Background: a small drone's plastic propeller, which turns anticlockwise seen from above, screws onto its motor by hand. It needs a metal thread in its hub.
- Motor side: an M6 x 1 stud, 11 long, over a flat seat 12 across. Drag must tighten the joint.
- Propeller side: a hub 15 across and 22 high, moulded round the part in glass-filled nylon. Leave at least 2.5 mm of plastic around it.
- In flight: 6.7 N of lift along the axis and 0.1 N m of drag torque at 7,000 rpm.
- It is screwed on and off many times.
- 4,000 a year.

With the rotor turning anticlockwise, drag pushes the propeller clockwise on its stud, so a right-hand thread tightens. The bush is 12 long, which covers the whole 11 mm stud.

Free-cutting C360 brass is turned, tapped through and parted off in one bar-lathe set-up, and it wears well against the stud. The outside is 9 mm: 1.5 of brass round the thread and 3 of plastic round the brass.

Torque goes through a knurl on the outside, 0.1 N m / 4.5 mm = 22 N at the surface. Lift goes through a groove 1.5 wide and 0.4 deep at mid-length. Its shoulder has about 11 mm², so 6.7 N is 0.6 MPa in the plastic. A 0.3 chamfer breaks the upper outer edge; the lower end is left square to bear fully on the seat.

CAD program (FreeCAD, mm):

```python
"""Hub insert RH. The knurl outside and the M6 x 1 right-hand thread are left plain here, but must be made."""

import FreeCAD as App
import Part
from FreeCAD import Vector

LEAD_IN = 0.3
HUB_INSERT_D, HUB_INSERT_L = 9, 12
HUB_GROOVE_D = 8.2
HUB_GROOVE_W = 1.5
STUD_D = 6

r, groove = HUB_INSERT_D / 2, (HUB_INSERT_L - HUB_GROOVE_W) / 2
points = [(STUD_D / 2, 0), (r, 0), (r, groove), (HUB_GROOVE_D / 2, groove), (HUB_GROOVE_D / 2, groove + HUB_GROOVE_W), (r, groove + HUB_GROOVE_W),
          (r, HUB_INSERT_L - LEAD_IN), (r - LEAD_IN, HUB_INSERT_L), (STUD_D / 2, HUB_INSERT_L)]
profile = Part.Face(Part.makePolygon([Vector(x, 0, z) for x, z in points + points[:1]]))

result = profile.revolve(Vector(0, 0, 0), Vector(0, 0, 1), 360)
Part.show(result)
```
